- Job: socket housing for a vacuum furnace's power plug, on the air side, carried by the feedthrough's neck.
- Datum: the neck's end and axis, outward positive; the plug's keyway is at 0°.
- Neck: 19 mm outside, 16 mm bore. Two pockets, 3.1 mm wide and 1 mm deep, at −6 mm and ±45°.
- Pins: four of 1.5 mm on a 9 mm circle, ending at 38.5 mm; 51 V, 11 A DC.
- A ceramic disc, 18.9 × 8 mm, steadies them between 22.5 and 30.5 mm. It goes in from the plug's side.
- Plug: 23 mm body, 3 mm keyway, M27 × 1 ring nut. It enters 11 mm, as far as the disc.
- Someone will pull the cable with 50 N, in any direction.
- Room: 34 mm diameter. Behind lie the feedthrough's screw heads, up to −18.5 mm; they must be reachable after removing the housing.
- Bakeout at 250 °C.
- Yearly need: 40, one per furnace.

The housing has to come off to bare the feedthrough's screws, so it is held by set screws. Its 19.1 mm socket takes 12 mm of the neck and stops on the neck's end. Two M3 screws enter the pockets, which hold against pull and the ring nut's torque; along the axis each takes 25 N. Both push from one side, so they also take up the play.

Sideways at the mouth, 50 N can lever the pair against the pockets' 0.5 mm floors with 50 N × 53.5 mm / 6 mm = 446 N. The cable leaves the plug farther out, and each 10 mm of that adds 83 N, so that pull is to be tested on the cable, with the plug screwed on.

The disc rests on the edge of the 17 mm throat, held by an M2 screw. The key's tip lies on a 19 mm circle, so the disc slides past it.

The housing is turned from 316L bar, which bears the bakeout. A lathe can't leave a key standing, so the 23 mm bore is milled, 11 mm deep. That leaves 1.3 mm radii at the key's roots, to be checked against the plug's keyway. Behind the M27 × 1 thread, a 2 mm relief gives the threading tool its run-out.

The model, in CadQuery:

```python
"""Power shell. Foot, groove, and the plug's thread M27 x 1 with its relief.

z runs outward from the foot's end, which lies NECK_END - SHELL_AT = 12 mm behind the neck's end.
"""

from math import cos, radians, sin
import cadquery as cq

NECK_END = 30
SHELL_AT, SHELL_SOCKET_D, SHELL_THROAT, SHELL_BORE, SHELL_BORE_DEPTH = 18, 19.1, 17, 23, 11
SHELL_FOOT_D, SHELL_FOOT_L, SHELL_GROOVE_D, SHELL_GROOVE_W, SHELL_CHAMFER = 26, 15, 24.5, 1, 0.7
POWER_SHELL_D = 28.5
POWER_SHELL_L = 53.5
PLUG_THREAD = 27
PLUG_THREAD_L = 6.5
PLUG_RELIEF_D = 25.5
PLUG_RELIEF = 2
POWER_KEY = 3
KEY_ROOT_R = 1.3
SHELL_SCREW = 3
FOOT_SCREW_AT = 6
FOOT_SCREW_ANGLES = (-45, 45)
INSERT_SCREW = 2
INSERT_SCREW_ANGLE = 90
INSERT_SEAT = 19
INSERT_T = 8


def radial(angle, z):
    """A plane on the axis at height z, its normal pointing outward."""
    return cq.Plane(origin=(0, 0, z), xDir=(0, 0, 1), normal=(cos(radians(angle)), sin(radians(angle)), 0))


def shell_screws(length):
    """Thread, angle and height of a shell's set screws: two in the pockets of the feedthrough's neck, one on the insert."""
    return [*[(SHELL_SCREW, a, FOOT_SCREW_AT) for a in FOOT_SCREW_ANGLES],
            (INSERT_SCREW, INSERT_SCREW_ANGLE, length - SHELL_BORE_DEPTH - INSERT_T / 2)]


def plug_room(key):
    """A socket's bore round its key"""
    key_block = (
        cq.Workplane("XY", origin=(SHELL_THROAT / 2, 0, 0))
        .box(SHELL_BORE, key, SHELL_BORE_DEPTH, centered=(False, True, False))
    )
    return (
        cq.Workplane("XY")
        .circle(SHELL_BORE / 2)
        .extrude(SHELL_BORE_DEPTH)
        .cut(key_block)
        .edges("|Z")
        .edges(">X")
        .fillet(KEY_ROOT_R)
    )


def make_shell(d, length, key, grooves):
    """grooves: the inner and outer diameter, height and width of each."""
    shell = cq.Workplane("XY").circle(d / 2).extrude(length)
    for inner, outer, z, width in grooves:
        ring = cq.Workplane("XY", origin=(0, 0, z)).circle(outer / 2).circle(inner / 2).extrude(width)
        shell = shell.cut(ring)
    shell = shell.faces(">Z").edges().chamfer(SHELL_CHAMFER)

    throat = cq.Workplane("XY").circle(SHELL_THROAT / 2).extrude(length)
    socket = cq.Workplane("XY").circle(SHELL_SOCKET_D / 2).extrude(NECK_END - SHELL_AT)
    seat = (
        cq.Workplane("XY", origin=(0, 0, length))
        .circle(INSERT_SEAT / 2)
        .extrude(-(SHELL_BORE_DEPTH + INSERT_T))
    )
    room = plug_room(key).translate((0, 0, length - SHELL_BORE_DEPTH))
    shell = shell.cut(throat).cut(socket).cut(seat).cut(room)

    for screw, a, z in shell_screws(length):
        shell = shell.cut(cq.Workplane(radial(a, z)).circle(screw / 2).extrude(d))
    return shell


d, thread_z = POWER_SHELL_D, POWER_SHELL_L - PLUG_THREAD_L

result = make_shell(d, POWER_SHELL_L, POWER_KEY, [
    (SHELL_FOOT_D, d, 0, SHELL_FOOT_L), (SHELL_GROOVE_D, d, SHELL_FOOT_L, SHELL_GROOVE_W),
    (PLUG_RELIEF_D, d, thread_z - PLUG_RELIEF, PLUG_RELIEF), (PLUG_THREAD, d, thread_z, PLUG_THREAD_L)])
```
